An air cylinder that pushes a welding head to and fro has to be held off a mounting plate, against up to 343 N along its rod. The cylinder is 40 mm square with a 10 mm rod, its axis lies 33 mm from the plate, and four M4 screws 28 mm apart each way pass through its body from behind; measured from its front face, the plate has two M5 threads 6 mm ahead of it, 27 mm to either side of the axis. Adjusting knobs on the head come within 13 mm of that face, and 120 brackets are needed a year.

The knobs decide the thickness: 12 mm leaves them 1 mm. The plate's two threads lie under the middle of that, so the bracket needs no foot and is a plain block that stands on the plate, milled from 6061.

It is 52 mm high, 5 mm beyond the farthest cylinder screws, and 68 mm wide, which puts the fixing screws outside the cylinder. These run through the whole height in 5.5 mm holes, so their heads are reached from the front.

If the head jams, 343 N at 33 mm tips the bracket with 11.3 N·m. The screws stand 6 mm from its edge and pull 11.3 / 0.006 / 2 = 0.94 kN each, which an M5 carries well.

The four M4 threads go through the full 12 mm. A 12 mm hole gives the rod 1 mm all round.

The part in CadQuery (millimetres):

```python
"""Cylinder bracket."""

import cadquery as cq


def pair(half, middle=0):
    return (middle - half, middle + half)


CLEARANCE = {3: 3.4, 4: 4.5, 5: 5.5, 6: 6.6, 8: 9, 10: 11}
DEPTH = 1400
MIDDLE_Y = DEPTH / 2
LIFT_Y = 805
SADDLE_FACE = 40
HEAD_PLATE_T = 10
HEAD_PLATE_Y = LIFT_Y - SADDLE_FACE - HEAD_PLATE_T - MIDDLE_Y
BODY_W = 68
RAM_Y = 22
RAM_HOLES = 14
RAM_ROD = 10
BRACKET_T, BRACKET_H, BRACKET_SCREWS = 12, 52, pair(27)


def make_cylinder_bracket():
    """x along the rod from the cylinder's face, negative toward the head; the height runs along y, with the plate at y = 55 and the rod's axis at y = 22, z = 0."""
    front = HEAD_PLATE_Y - BRACKET_H
    return (
        cq.Workplane("XY")
        .box(BRACKET_T, BRACKET_H, BODY_W)
        .translate((-BRACKET_T / 2, front + BRACKET_H / 2, 0))
        .faces(">X")
        .workplane(origin=(0, RAM_Y, 0))
        .hole(RAM_ROD + 2)
        .rarray(2 * RAM_HOLES, 2 * RAM_HOLES, 2, 2)
        .hole(4)
        .faces("<Y")
        .workplane(origin=(-BRACKET_T / 2, front, 0))
        .pushPoints([(0, z) for z in BRACKET_SCREWS])
        .hole(CLEARANCE[5])
    )


result = make_cylinder_bracket()
```
